Two of these per machine, 6,000 a year, join the cooling coil of a centrifuge to its refrigeration unit. Take the end of the coil's tail as datum. The tail is 8 mm copper tube that points straight down. The unit's pipe is also 8 mm copper. It lies level, 16 mm below the datum, points at the tail's axis and ends 48.8 mm from it.

Both joints are brazed by torch in the half-built machine, from the side, so they should be simple to fit and need few joints. A steel wall with an opening stands about 38 mm out from the tail; the opening's top edge is 12 mm above the datum. Insulation 9 mm thick is wound on afterwards and must pass through too. The line carries R404A; allow for 30 bar, cold in use and at room temperature at rest.

A short elbow of larger tube does this without separate fittings. Copper tube of 10 mm with a 0.9 mm wall has a bore of 8.2 mm, so it slips over both 8 mm ends with 0.1 mm all round for the braze. That makes two joints per line.

The tail enters 8 mm and stops where the bend begins. The unit's pipe enters 10 mm at the other end. Between the tail's end and the level run there are 16 mm, so the bend takes a radius of 16 mm, 1.6 times the tube. A wider bend would eat into the upper joint.

With its insulation the level run is 28 mm across and its top lies 2 mm below the datum, 14 mm under the edge of the wall's opening. At 30 bar the hoop stress is 3 × 8.2 / (2 × 0.9) = 14 MPa. The upper leg is only 8 mm long, too short for a bender to hold and keep round for the braze. So the tube is bent over a mandrel with that leg left about 30 mm long, which is then cut back to 8 mm and deburred.

The model, in build123d:

```python
"""Connecting pipe. The end of the coil's tail, the datum, lies at (243.2, 0, 72); z points up and x toward the unit."""

from build123d import *

BOWL_R = 238
BOWL_T = 1.2
COIL_D = 8
COIL_R = BOWL_R + BOWL_T + COIL_D / 2
PIPE_D, PIPE_WALL, PIPE_Z, PIPE_TOP, PIPE_END, PIPE_BEND = 10, 0.9, 56, 80, 302, 16
CUT = Mode.SUBTRACT


def tube(path, d, wall):
    with BuildPart() as part:
        with BuildSketch(Plane(path @ 0, z_dir=path % 0)):
            Circle(d / 2)
            Circle(d / 2 - wall, mode=CUT)
        sweep(path=path)
    return part.part


points = [(COIL_R, 0, PIPE_TOP), (COIL_R, 0, PIPE_Z), (PIPE_END, 0, PIPE_Z)]
d = PIPE_D
wall = PIPE_WALL
radius = PIPE_BEND

with BuildLine() as path:
    FilletPolyline(*points, radius=radius)

result = tube(path.wire(), d, wall)
```
